A joint of a space robot arm has four planetary stages in a fixed housing. This piece is the ring gear of the last two, and must find its own centre among the planets. Heights are from the housing's lower face, upward.

- Planets of module 2, with 20 teeth from −12 to 10 and 23 teeth from 21 to 35, run in a ring of 68 teeth.
- The housing's bore is 154 mm, above 0.
- A fixed coupling with 80 internal teeth of module 2 lies from −12 to 0 and takes the torque. A plate closes it below.
- The ring gear of the first two stages meets this one at 39. Three dogs on it, 23.96 wide and 3 long, lie between 142 and 153 mm diameter and bring up to 51 N m.
- Total torque 735 N m.
- Vacuum grease; gear teeth can be cut but not ground. Seven a year.

Both stages have 68 ring teeth of module 2, so one toothed hole through the whole piece serves them. I turn it from 42CrMo4 that is bought tempered and cut the teeth last. Hardening afterwards would distort a thin ring, and the teeth could not be ground true again. A silver film helps the grease in vacuum.

The body is 153 mm across and leaves 0.5 mm all round in the housing. Over the tooth roots the wall is 6 mm. Eighty hobbed teeth at the lower end hang in the coupling with a little play, so the ring can shift until its planets share the load. At 735 N m they take 735 / 0.08 = 9.2 kN together. They are 11.6 mm long, which gives 0.2 mm of float at each end.

At the top, three notches 24 mm wide and 3.2 mm deep take the dogs. The inner teeth are cut away there to 142 mm.

The model, in CadQuery:

```python
"""Output ring."""

from math import acos, cos, degrees, pi, radians, sin, tan
import cadquery as cq

RING_MODULE, RING_TEETH = 2, 68
BACKLASH = 0.03  # off each tooth, so 0.06 a mesh; cut teeth need more than ground and matched ones
RING_D, RING_SPLIT, RING_FLOAT = 153, -3, 0.2
DOG_COUNT = 3
DOG_W = 24
DOG_H = 3
DOG_BORE = 142
SPLINE_MODULE = 2
SPLINE_TEETH = 80
COUPLING_T = 12
COLUMN_END = -42


def polar(radius, angle):
    return radius * cos(radians(angle)), radius * sin(radians(angle))


def flank_angle(module, teeth, radius, thinner):
    """Half the angle that a 20 degree involute tooth takes at a radius."""
    involute = lambda angle: tan(angle) - angle
    base = module * teeth / 2 * cos(radians(20))
    return degrees((pi / 2 - thinner / module) / teeth + involute(radians(20)) - involute(acos(min(1, base / radius))))


def tooth_points(module, teeth, thinner, tip, root, steps=2):
    """(radius, half angle) up one flank."""
    pitch = module * teeth / 2
    start = max(pitch * cos(radians(20)), pitch - root * module)
    radii = [start + (pitch + tip * module - start) * k / steps for k in range(steps + 1)]
    return [(radius, flank_angle(module, teeth, radius, thinner)) for radius in radii]


def gear_outline(module, teeth, z, thinner=BACKLASH):
    """A spur gear with a tooth on +x."""
    flank, root = tooth_points(module, teeth, thinner, 1, 1), module * (teeth / 2 - 1.25)
    foot = flank[0][1] + degrees(0.2 * module / root)
    outline = cq.Workplane("XY", origin=(0, 0, z)).moveTo(*polar(root, -foot))
    for k in range(teeth):
        at = 360 * k / teeth
        if k > 0:
            outline = outline.lineTo(*polar(root, at - foot))
        up = [polar(radius, at - half) for radius, half in flank]
        down = [polar(radius, at + half) for radius, half in reversed(flank)]
        outline = (
            outline.lineTo(*up[0])
            .threePointArc(up[1], up[2])
            .lineTo(*down[0])
            .threePointArc(down[1], down[2])
            .lineTo(*polar(root, at + foot))
        )
    return outline.close()


def broach_outline(module, teeth, tip=1.25, root=0.9, wider=BACKLASH):
    """The corners of the toothed hole in a ring gear or a splined hub, with a gap on +x."""
    flank = tooth_points(module, teeth, -wider, tip, root, 4)
    return [
        polar(radius, 360 * k / teeth + side * half)
        for k in range(teeth)
        for side in (-1, 1)
        for radius, half in flank[::-side]
    ]


RING_BOTTOM = COLUMN_END - COUPLING_T + RING_FLOAT


def make_output_ring():
    """Ring gear of stages three and four, which floats by its outer teeth in the coupling. The housing's lower face is at z = -42."""
    spline = gear_outline(SPLINE_MODULE, SPLINE_TEETH, RING_BOTTOM).extrude(COUPLING_T - 2 * RING_FLOAT)
    body = cq.Workplane("XY", origin=(0, 0, RING_BOTTOM)).circle(RING_D / 2).extrude(RING_SPLIT - RING_BOTTOM)
    dogs = (
        cq.Workplane("XY", origin=(0, 0, RING_SPLIT))
        .circle(DOG_BORE / 2)
        .extrude(-DOG_H - RING_FLOAT)
        .polarArray(RING_D / 2, 0, 360, DOG_COUNT)
        .rect(40, DOG_W)
        .extrude(-DOG_H - RING_FLOAT)
    )
    teeth = (
        cq.Workplane("XY", origin=(0, 0, RING_BOTTOM))
        .polyline(broach_outline(RING_MODULE, RING_TEETH))
        .close()
        .extrude(RING_SPLIT - RING_BOTTOM)
    )
    return spline.union(body).cut(dogs).cut(teeth)


result = make_output_ring()
```
